This piece is the outer support of a rover's half axle. It ties a tubular bearing housing to the chassis plate; a second support further inboard centres the tube.

The datum is the axle's axis and the inner face of the housing's head. The tube, 38 mm outside, passes through your piece. The head, 56 mm across, bears on it and has four clearance holes for M4 on a 46 mm circle, at 45°. A 5 mm stop pin in the head, 22 mm from the axis, must find metal behind it.

The chassis plate lies 30 mm below the axis. Its two holes for M4 screws, which come from below, are 24 mm fore and aft of the axis and 5 mm inboard of the head's face. A deck starts 30 mm above the axis.

Wheel loads pull the housing upward with up to 800 N. Make four a year.

The 800 N goes from four screws in the face to two in the foot, 400 N each, which M4 threads in aluminium carry easily. So one plain block of 6061, milled from plate, does the job without a separate flange.

It is 10 mm thick, which puts the foot's threads in the middle of the edge. They are 14 mm deep. The four face threads go right through. At 64 mm wide, the foot leaves 8 mm outside each screw's axis. The top ends 29 mm above the axis, 1 mm under the deck, and its corners are rounded to 25 mm, roughly following the head.

The bore is 38.4 mm. That is loose on purpose: the inboard support centres the tube, and a second tight bore would fight it. It can't be much looser, since the stop pin's inner edge lies at 19.5 mm radius and the bore's edge at 19.2 mm.

The model, in build123d:

```python
"""Pedestal."""

import math
from build123d import *

TAPPED = {3: 9, 4: 14, 5: 16, 6: 19}  # depth of blind tapped holes
ROCKER_Z = 208
TRUNK_D = 38
TRUNK_PCD = 46
STAND_T = 10
STAND_W = 64
STAND_SCREW_Y = 24
PEDESTAL_R = 29
PEDESTAL_BORE = TRUNK_D + 0.4
BELLY = 168.5
SKIN = 1.5
FRAME_T = 8
FRAME_Z = BELLY + SKIN
FRAME_TOP = FRAME_Z + FRAME_T
HIGH = (Align.CENTER, Align.CENTER, Align.MAX)


def polar(r, angle, about=(0, 0)):
    return about[0] + r * math.cos(math.radians(angle)), about[1] + r * math.sin(math.radians(angle))


def bolt_circle(d, count, start=0, about=(0, 0)):
    return [polar(d / 2, start + 360 * k / count, about) for k in range(count)]


def level(z):
    return Plane.XY.offset(z)


def holes(d, depth, at, face, mouth=0):
    """Holes from a face into the piece; mouth: the diameter of their countersink."""
    with Locations(face):
        with Locations(*at):
            Cylinder(d / 2, depth, align=HIGH, mode=Mode.SUBTRACT)
            if mouth:
                Cone(d / 2, mouth / 2, (mouth - d) / 2, align=HIGH, mode=Mode.SUBTRACT)


def holes_along(d, depth, at, way):
    """Holes from points in space, all drilled the same way."""
    for point in at:
        holes(d, depth, [(0, 0)], Plane(point, z_dir=-Vector(way)))


TRUNK_SCREWS = bolt_circle(TRUNK_PCD, 4, 45)
STAND_FOOT = FRAME_TOP - ROCKER_Z
STAND_HOLES = [(end * STAND_SCREW_Y, STAND_FOOT, STAND_T / 2) for end in (1, -1)]


def stand_screw_holes():
    holes_along(4, TAPPED[4], STAND_HOLES, (0, 1, 0))


with BuildPart() as pedestal:
    with BuildSketch() as face:
        with Locations((0, STAND_FOOT)):
            Rectangle(STAND_W, PEDESTAL_R - STAND_FOOT, align=(Align.CENTER, Align.MIN))
        fillet(face.vertices().group_by(Axis.Y)[-1], PEDESTAL_R - 4)
    extrude(amount=STAND_T)
    holes(PEDESTAL_BORE, STAND_T, [(0, 0)], level(STAND_T))
    holes(4, STAND_T, TRUNK_SCREWS, level(STAND_T))
    stand_screw_holes()

result = pedestal.part
```
